The top ring of a machine cabinet needs a member at each end, joining the front and rear rails under a heavy steel table. The ring is 700 mm deep over its outside faces. The rails it meets are steel tube, 50 x 50 mm with a 2 mm wall and 3 mm corner radius, cut at 45 degrees with their long face outward. Each corner stands on a 50 mm square leg and takes up to 500 N straight down from the table. The cabinet is used indoors and is painted as a whole. 60 are needed a year.

The corner load goes directly into the legs, so this member mainly keeps the ring square. I use the same 50 x 50 x 2 mm S235 tube as its neighbours: the sections then meet edge to edge on the mitre and can be welded all round, with no open tube end to cap.

It is sawn at 45 degrees at both ends, 700 mm long on the outer face and 600 mm on the inner one. At 60 a year a saw with a stop and a drill are all it needs.

Welding closes the tube, so a 5 mm vent goes through one wall at mid-length to let hot gas out during welding and paint baking. It is in the short face, which looks into the cabinet and stays out of sight.

The model, in CadQuery:

```python
"""End rail."""

import cadquery as cq

DEPTH = 700
TUBE, TUBE_WALL, TUBE_R, VENT = 50, 2, 3, 5

length = DEPTH
stock = length + 2 * TUBE  # sawn to length by the mitres

bore = (
    cq.Workplane("YZ")
    .rect(TUBE - 2 * TUBE_WALL, TUBE - 2 * TUBE_WALL)
    .extrude(stock / 2, both=True)
    .edges("|X")
    .fillet(TUBE_R - TUBE_WALL)
)

# 45 degree mitres, with the long side at the front
middle = (length - TUBE) / 2
mitred = (
    cq.Workplane("XY")
    .polyline(
        [
            (-middle - TUBE, -TUBE),
            (middle + TUBE, -TUBE),
            (middle - TUBE, TUBE),
            (-middle + TUBE, TUBE),
        ]
    )
    .close()
    .extrude(TUBE, both=True)
)

tube = (
    cq.Workplane("YZ")
    .rect(TUBE, TUBE)
    .extrude(stock / 2, both=True)
    .edges("|X")
    .fillet(TUBE_R)
    .cut(bore)
    .intersect(mitred)
)

# vent through the rear wall
vent = cq.Workplane("XZ", origin=(0, TUBE / 2, 0)).circle(VENT / 2).extrude(TUBE_WALL)

result = tube.cut(vent)
```
